Each end of a robot's two belt axes needs a buffer stop, in case a carriage overruns. This part carries the buffers: four a robot, 1,600 a year.

Datum: the face toward the carriage, x away from it, y across from the axis's midline, z up from the rail seat.

- Two urethane pads, 18 wide, 8 high and 16 long, are glued to that face at y ±22, z 20.5.
- Worst impact: 4.2 J, which squeezes the pair by about 5 mm.
- Threads in the seat: M5 at x 6.5, y ±12, at least 6 deep.
- On one axis a cover strip rests on top at z 25.5, held by M3 screws at x 6.5, y ±25.
- The seat ends at x 13.5; y ±33 is free.

Impact first: if the pads act as a spring, 4.2 J over 5 mm peaks at 2 x 4.2 / 0.005 = 1.7 kN. It acts 20.5 mm above the seat and tips the block about its far edge with 34 N m. The M5 screws stand 6.5 mm from that edge, so they share 34 / 0.0065 = 5.2 kN, or 2.6 kN each. M5 cap screws, well tightened, hold that.

The block is 13 mm thick, nearly all the seat allows, because that edge distance is what holds it down. It leaves 1.5 mm of metal beside each 10 mm counterbore. The heads sink 6 mm, below the strip. Width is 62 mm, flush with the pads' outer sides, and height 25.5 mm, to meet the strip.

I mill it from 6061 plate, with every hole from the top, so one clamping does them all. All four blocks get the M3 threads, though only one axis uses them; a single part is simpler to stock.

CAD program (build123d, mm):

```python
"""Stop block."""

from collections import namedtuple
from build123d import *

PITCH = {2.5: 0.45, 3: 0.5, 4: 0.7, 5: 0.8, 6: 1, 8: 1.25, 25: 1.5}
CLEAR = {2.5: 2.9, 3: 3.4, 4: 4.5, 5: 5.5, 6: 6.6, 8: 9}
COUNTERBORE = {3: 6, 4: 8, 5: 10, 8: 18}
DOWN = (0, 0, -1)
Holes = namedtuple("Holes", "kind d depth at way blind head sink", defaults=(DOWN, False, 0, 0))  # at: their mouths; way: into the metal


def tapped(m, depth, at, way=DOWN, blind=False):
    return Holes("tap", m, depth, at, way, blind)


def counterbored(m, depth, sink, at, way=DOWN):
    return Holes("counterbore", CLEAR[m], depth, at, way, False, COUNTERBORE[m], sink)


def pilot_of(holes):
    """Diameter and depth of the drill that goes before a tap or reamer."""
    if holes.kind == "tap":
        return round(holes.d - PITCH[holes.d] + 0.001, 1), holes.depth + 2 * PITCH[holes.d]
    return round(holes.d - 0.2, 1), holes.depth + 1


def grid(xs, ys, z=0):
    return [(x, y, z) for x in xs for y in ys]


def level(points, z):
    return [(x, y, z) for x, y, *_ in points]


def both(v):
    return (-v, v)


BUMPER_W = 18
BUMPER_OFF = 22
END_STOP_T, END_STOP_W, END_STOP_H = 13, 2 * BUMPER_OFF + BUMPER_W, 25.5
END_STOP_FIXINGS, STRIP_FIXINGS = grid((END_STOP_T / 2,), both(12)), grid((END_STOP_T / 2,), both(25))
END_STOP_HOLES = [counterbored(5, END_STOP_H, 6, level(END_STOP_FIXINGS, END_STOP_H)), tapped(3, 8, level(STRIP_FIXINGS, END_STOP_H), blind=True)]
HANGING = (Align.CENTER, Align.CENTER, Align.MAX)
CUT = Mode.SUBTRACT


def block(xs, ys, zs, mode=Mode.ADD):
    with Locations((sum(xs) / 2, sum(ys) / 2, sum(zs) / 2)):
        Box(abs(xs[1] - xs[0]), abs(ys[1] - ys[0]), abs(zs[1] - zs[0]), mode=mode)


def mouths(holes, lift=0):
    """A place at each hole, with z pointing out of it."""
    return [Location(Plane(p, z_dir=-Vector(holes.way))) * Pos(0, 0, lift) for p in holes.at]


def cut_holes(*patterns):
    for holes in patterns:
        with Locations(*mouths(holes)):
            Cylinder(holes.d / 2, holes.depth, align=HANGING, mode=CUT)
            if holes.blind and holes.kind in ("tap", "ream"):
                Cylinder(pilot_of(holes)[0] / 2, pilot_of(holes)[1], align=HANGING, mode=CUT)
            if holes.kind == "counterbore":
                Cylinder(holes.head / 2, holes.sink, align=HANGING, mode=CUT)
            if holes.kind == "countersink":
                Cone(holes.d / 2, holes.head / 2, (holes.head - holes.d) / 2, align=HANGING, mode=CUT)


with BuildPart() as stop:
    block((0, END_STOP_T), both(END_STOP_W / 2), (0, END_STOP_H))
    cut_holes(*END_STOP_HOLES)

result = stop.part
```
